The palm bears with up to 200 N on the back of a polypropylene lever, part of a pair of kitchen shears that are used with greasy hands and washed in a dishwasher. Design the soft surface for it. The lever is an oval bar about 12 mm thick and 16 mm wide; from the shears' pivot, y toward the tips, its back runs through (43, -46), (48, -92) and (47, -133). The surface has to end flush with the bar and must not lift at its rim. Two 2.2 mm holes in each face of the bar, at (36.5, -59) and (42.9, -111), lead to a steel tang and need closing. Yearly need: 200,000.

I mould the pad from TPE over the finished lever. It bonds to polypropylene, so neither glue nor a snap edge has to live through the dishwasher.

It runs from about y = -42 to -133, the length on which a palm lies, and wraps round the outer part of the bar on both faces. A skin of 1.4 mm is enough to feel soft while the hard bar still carries the 200 N. It stops at a step in the lever, which protects the rim from lifting. Where the holes are, the pad grows pegs that reach the steel and close them.

Seven slanting slits let grease escape from under the palm. Each is 1.2 mm wide, runs about 5 mm from the back onto each face and is 0.5 mm deep, so 0.9 mm of TPE remains below it.

The part in build123d (millimetres):

```python
"""Palm pad."""

import functools
import math
from build123d import *

BLADE_T = 3.2
BORE = 7  # in the front blade; the rear one is tapped for the screw
EDGE_STOCK = 0.5  # the blanks reach so far past the cutting edges, and the bevels take it off
ROLL_R, ROLL_IN = 2.2, 2  # the front blade's rolled back, heel and shank: radius, and its centre's depth under both faces
FRONT_BEVEL, NOTCH_BEVEL = 30, 60  # degrees from the inner face
NOTCH = [(4.9, 15.2, 1.6), (-4.2, 16.5, 8.5), (-4.6, 31, 30), (0.6, 43.8, 1.6)]
FRONT_EDGE = [NOTCH[-1], (-2, 67, 190), (0.7, 92, 0.8)]
FRONT_BACK = [(-1.7, 92, 1.6), (-6.6, 79, 120), (-13.3, 42, 300), (-13.9, -6.8, 3)]
HEEL = [(-10.6, -11.95, 0.6), (-8.25, -9.5, 1.6), (-3, -11.5, 10), (3.2, -11.8, 4), (10.6, -22.5, 50)]
FRONT_TANG = [(14.8, -34.5, 10), (34, -77, 120), (36.4, -115, 60), (34.8, -140, 2), (40.6, -140, 2), (44.6, -98, 200), (37.6, -52, 20)]
FRONT_SHANK = [(25.6, -28, 20), (20.2, -8.7, 100)]
FRONT_OUTLINE = NOTCH + FRONT_EDGE[1:] + FRONT_BACK + HEEL + FRONT_TANG + FRONT_SHANK
KEY_D = 4.2
FRONT_KEYS = [(34.6, -94), (43.6, -101), (35.2, -124)]
WIRE = 1.5
LEG = 9
LEGS_AT = 168  # where both legs leave the coil, in degrees round the pivot
HUB_R, GROOVE_W, GROOVE_DEPTH, GROOVE_FILLET = 7.1, 3.2, 2.35, 0.25
SLOT_R = HUB_R + WIRE - GROOVE_W / 2  # the leg bears on the slot's outer wall
SLOT_FROM, SLOT_TO = 5.3, LEG + 0.3
SQUEEZED, OPEN = -1, 28  # travel, in degrees from the latched pose; both edges stay covered when squeezed
PIN_D = 4
PIN_R, PIN_ANGLE, ARC_W = 14.5, -27, 4.2
ARC_PLAY = math.degrees((ARC_W - PIN_D) / 2 / PIN_R)
ARC_FROM, ARC_TO = PIN_ANGLE - OPEN + ARC_PLAY, PIN_ANGLE - SQUEEZED - ARC_PLAY
LEVER_ROWS = [(9.5, -31.5, 28, -20, 6.1), (12, -35.5, 29.5, -25.5, 6.1), (14, -39.5, 30.5, -31, 6), (16, -44, 33, -37, 5.9),
              (17.5, -48, 37.5, -42, 5.9), (19, -51.5, 43, -45.5, 5.9), (20.5, -55, 44.3, -50.5, 6), (22.5, -60, 43.5, -57, 6.1),
              (25, -67, 44, -65, 6.1), (28, -77.5, 46, -76, 6.1), (31, -93, 48, -92, 6.1), (32.5, -108, 47.8, -108, 6),
              (32.8, -120, 46.8, -120, 5.9), (32.6, -127, 46.3, -127.5, 5.8), (32.4, -131.5, 47.5, -133, 5.7),
              (32.2, -136, 45.3, -138, 5.6), (31.8, -141, 42, -143.5, 5.4), (31.5, -144.5, 39.5, -147.5, 5.2)]
LOOP_ROWS = [(-4, -20, -6, -51.5, 6, 1.6), (-16.5, -21, -7.8, -51.9, 6, 1.6), (-18.8, -31, -9.6, -52.9, 6, 1.6), (-19, -42, -11.7, -54.8, 5.8, 1.8),
             (-22, -52, -14.5, -59, 5.5, 3), (-27, -63.5, -18.5, -67.5, 5.2, 3.3), (-33, -78, -24, -81, 5, 3.3), (-37, -93.5, -27.2, -95, 5, 3.7),
             (-37.6, -110, -28, -109.5, 5, 3.4), (-35.5, -124, -26, -122, 5, 3.5), (-31, -136, -22.5, -131.3, 5, 3.3), (-23.5, -143.8, -18.3, -136, 5, 1.8),
             (-13, -147, -13.5, -137.9, 5, 1.6), (-2.5, -144.3, -9, -135.8, 5.2, 1.6), (5.5, -134, -6, -130.5, 5.7, 1.6), (10.5, -121, -5, -120, 6.4, 1.6),
             (14, -106.5, -6, -106, 7, 1.6), (15.8, -92, -5, -92, 7, 1.6), (15.5, -77, -2.2, -77, 7, 1.6), (13.6, -61.5, 0, -64, 6.7, 1.3),
             (10.7, -50, -0.5, -56.5, 6.5, 1), (7.4, -44, -1.9, -53.5, 6.3, 1), (7.6, -37, -3.2, -52.3, 6.1, 1.3), (6.5, -26, -4.5, -51.7, 6, 1.6)]
FULLNESS, SECTION_STEPS = 2.6, 14  # a fullness of 2 would be an ellipse
SOFT_SKIN, SEAM_INSET, RECESS_FILLET = 1.4, 0.3, 0.4  # the lining thins a little toward its seam
PAD_SEAM = [(41, -39.5), (34.5, -45.5), (32.4, -51), (33.6, -58.5), (37.5, -73.5), (40.5, -95), (41.3, -112), (41.3, -123), (42.4, -130), (45, -133.2), (51, -133.5)]
LINING_SEAM = [(-33, -110.5, 70), (-28.5, -129.8, 22), (-20.6, -141.5, 13), (-4.1, -140.1, 15), (6.9, -124.5, 35), (13, -93.6, 100),
               (11.5, -59.9, 25), (6.1, -50.8, 12), (-0.6, -47, 12), (-8.8, -47.6, 11), (-15.5, -52.4, 17), (-30.5, -84, 55)]
PEG_D, LEVER_PEGS, LOOP_PEGS = 2.2, [(36.5, -59), (42.9, -111)], [(7.5, -72), (5, -99), (1, -126)]  # mould pins steady the steel here; the soft shot fills their holes
GRIP_DEPTH = 0.5
SLIT_ARC, SLITS, SLIT_SLANT, SLIT_W, SLIT_L = [(45.5, -71), (48, -95), (47, -119)], 7, 56, 1.2, (9, 10)


def rounded(corners, close=True):
    """The line through corners (x, y, radius)."""
    with BuildLine() as line:
        FilletPolyline([c[:2] for c in corners], radius=[c[2] for c in (corners if close else corners[1:-1])], close=close)
    return line.wire()


def drawn_on(edge, before, after):
    """An edge carried straight on past its ends, where its bevel runs out."""
    def past(end, inner, by):
        p = Vector(end[:2]) + (Vector(end[:2]) - Vector(inner[:2])).normalized() * by
        return p.X, p.Y, 0
    return [past(edge[0], edge[1], before), *edge[1:-1], past(edge[-1], edge[-2], after)]


def with_stock(outline, edge):
    """A blank's outline: the sides along the cutting edge lie further out."""
    blank = []
    for before, corner, after in zip(outline[-1:] + outline, outline, outline[1:] + outline):
        come, go = ((Vector(b[:2]) - Vector(a[:2])).normalized() for a, b in ((before, corner), (corner, after)))
        place = Vector(corner[:2])
        if corner in edge:
            place += (come * (after in edge) - go * (before in edge)) * EDGE_STOCK / come.cross(go).Z
        blank.append((place.X, place.Y, corner[2]))
    return blank


FRONT_BEVELS = [(drawn_on(FRONT_EDGE, 18, 4), FRONT_BEVEL), (drawn_on(NOTCH, 3, 3), NOTCH_BEVEL)]
FRONT_ROLLS = [drawn_on(FRONT_BACK + HEEL[:1], 0, 2), drawn_on(HEEL + FRONT_TANG[:1], 2, 14)]
FRONT_BLANK = with_stock(FRONT_OUTLINE, NOTCH + FRONT_EDGE)


def across(edge):
    """The plane square to the start of an edge: x into the metal, y up."""
    way = Vector(edge[1][:2]) - Vector(edge[0][:2])
    return Plane(edge[0][:2], Vector(0, 0, 1).cross(way), way)


def spring_seat(side):
    """A cutter for the ring groove and for the slot that leaves it on a tangent."""
    with BuildPart() as seat:
        with BuildSketch():
            Circle(HUB_R + GROOVE_W)
            Circle(HUB_R, mode=Mode.SUBTRACT)
            with Locations((SLOT_R, -side * (SLOT_FROM + SLOT_TO) / 2)):
                SlotCenterToCenter(SLOT_TO - SLOT_FROM, GROOVE_W, rotation=90)
        extrude(amount=GROOVE_DEPTH, both=True)
        fillet(seat.faces().filter_by(Axis.Z).edges(), GROOVE_FILLET)
    return Rot(Z=LEGS_AT) * seat.part


def blade(blank, bore, keys, bevels, side):
    """A blade with its inner face on z = 0. side: 1 if it lies above that, -1 if below."""
    with BuildPart() as part:
        with BuildSketch():
            make_face(rounded(blank).edges())
            Circle(bore / 2, mode=Mode.SUBTRACT)
            with Locations(keys):
                Circle(KEY_D / 2, mode=Mode.SUBTRACT)
        extrude(amount=side * BLADE_T, dir=(0, 0, 1))
        add(spring_seat(side), mode=Mode.SUBTRACT)
        for edge, angle in bevels:
            slope, high = side * math.tan(math.radians(angle)), side * (BLADE_T + 0.1)
            with BuildSketch(across(edge)):
                Polygon((-1, -slope), (high / slope, high), (-1, high), align=None)
            sweep(path=rounded(edge, close=False), mode=Mode.SUBTRACT)
    return part.part


@functools.cache
def make_front_blade():
    with BuildPart() as part:
        add(blade(FRONT_BLANK, BORE, FRONT_KEYS, FRONT_BEVELS, 1))
        for edge in FRONT_ROLLS:
            with BuildSketch(across(edge)):
                with Locations((ROLL_IN, BLADE_T - ROLL_IN)):
                    Rectangle(ROLL_R + 0.2, ROLL_R + 0.2, align=(Align.MAX, Align.MIN))
                    Circle(ROLL_R, mode=Mode.SUBTRACT)
            sweep(path=rounded(edge, close=False), mode=Mode.SUBTRACT)
        with BuildSketch():
            with BuildLine(mode=Mode.PRIVATE):
                arc = CenterArc((0, 0), PIN_R, ARC_FROM, ARC_TO - ARC_FROM)
            SlotArc(arc, ARC_W)
        extrude(amount=GROOVE_DEPTH, dir=(0, 0, 1), mode=Mode.SUBTRACT)
    return part.part


def even(rows, count=33):
    """Rows at even steps: a loft through uneven sections bulges."""
    left, right = (Edge.make_spline([(*row[i:i + 2], row[4]) for row in rows]) for i in (0, 2))
    return [(a.X, a.Y, b.X, b.Y, a.Z) for a, b in ((left @ (k / (count - 1)), right @ (k / (count - 1))) for k in range(count))]


@functools.cache
def flowing(ring, inset=0, lined=False):
    """The front half of the loop's (ring) or the lever's smooth body, or what lies inset under its skin; lined: and behind the loop's lining."""
    rows = LOOP_ROWS if ring else even(LEVER_ROWS)
    padded = [rows[-1], *rows, rows[0]] if ring else [rows[0], *rows, rows[-1]]
    turns = [math.pi * k / SECTION_STEPS for k in range(SECTION_STEPS + 1)]
    oval = [Vector(math.cos(t), math.sin(t)) / (abs(math.cos(t)) ** FULLNESS + abs(math.sin(t)) ** FULLNESS) ** (1 / FULLNESS) for t in turns]
    grid = []
    for before, row, after in zip(padded, rows, padded[2:]):
        a, b = (Vector(row[i:i + 2]) + (Vector(after[i:i + 2]) - Vector(before[i:i + 2])).normalized().rotate(Axis.Z, 90) * by
                for i, by in (((0, SEAM_INSET), (2, -row[5])) if lined else ((0, inset), (2, -inset))))
        grid.append([(a + b) / 2 + (b - a) / 2 * p.X + Vector(0, 0, (row[4] - inset) * p.Y) for p in oval])
    if not ring:
        return Solid.make_loft([Wire([Edge.make_spline(line, parameters=list(range(len(line)))), Edge.make_line(line[-1], line[0])]) for line in grid])
    wires = [Wire(Edge.make_spline(list(line), periodic=True, parameters=list(range(len(line) + 1)))) for line in zip(*grid)]
    return Solid(Shell([*Shell.make_loft(wires).faces(), Face(wires[-1], [wires[0]])]))


def skin(ring, plan, depth, lined=False):
    """A cutter for the skin of a handle, depth deep, inside a plan."""
    with BuildPart() as part:
        extrude(plan, amount=10, dir=(0, 0, 1))
        add(flowing(ring, depth, lined), mode=Mode.SUBTRACT)
    return part.part


def off_parting(faces):
    """The edges of these faces that rise from the parting plane."""
    return faces.edges().filter_by(lambda edge: edge.center().Z > 1)


@functools.cache
def soft_zone(ring):
    """The room of the lining (ring) or of the palm pad."""
    with BuildSketch() as plan:
        with BuildLine():
            if ring:
                add(rounded(LINING_SEAM))
            else:
                Spline(PAD_SEAM)
                Polyline(PAD_SEAM[-1], (PAD_SEAM[-1][0], PAD_SEAM[0][1]), PAD_SEAM[0])
        make_face()
    with BuildPart() as zone:
        add(skin(ring, plan.sketch, SOFT_SKIN, lined=ring))
        fillet(off_parting(zone.faces().filter_by(GeomType.BSPLINE)), RECESS_FILLET)
        with Locations(LOOP_PEGS if ring else LEVER_PEGS):
            Cone(PEG_D / 2, PEG_D / 2 + 0.25, 8, align=(Align.CENTER, Align.CENTER, Align.MIN))
    return zone.part


def grooves(ring, arc, count, slant, width, lengths):
    """Cutters for a row of slanting, leaf-shaped grooves, evenly spaced along an arc."""
    line = Edge.make_three_point_arc(*arc)
    with BuildSketch() as plan:
        for k in range(count):
            length = lengths[0] + (lengths[1] - lengths[0]) * math.sin(math.pi * k / (count - 1))
            with Locations(line @ (k / (count - 1))):
                Ellipse(length / 2, width / 2, rotation=slant)
    return skin(ring, plan.sketch, GRIP_DEPTH)


def pad_slits():
    return grooves(False, SLIT_ARC, SLITS, SLIT_SLANT, SLIT_W, SLIT_L)


@functools.cache
def make_palm_pad():
    with BuildPart() as part:
        add(flowing(False))
        add(soft_zone(False), mode=Mode.INTERSECT)
        add(pad_slits(), mode=Mode.SUBTRACT)
        mirror(about=Plane.XY)
        add(make_front_blade(), mode=Mode.SUBTRACT)
    return part.part


result = make_palm_pad()
```
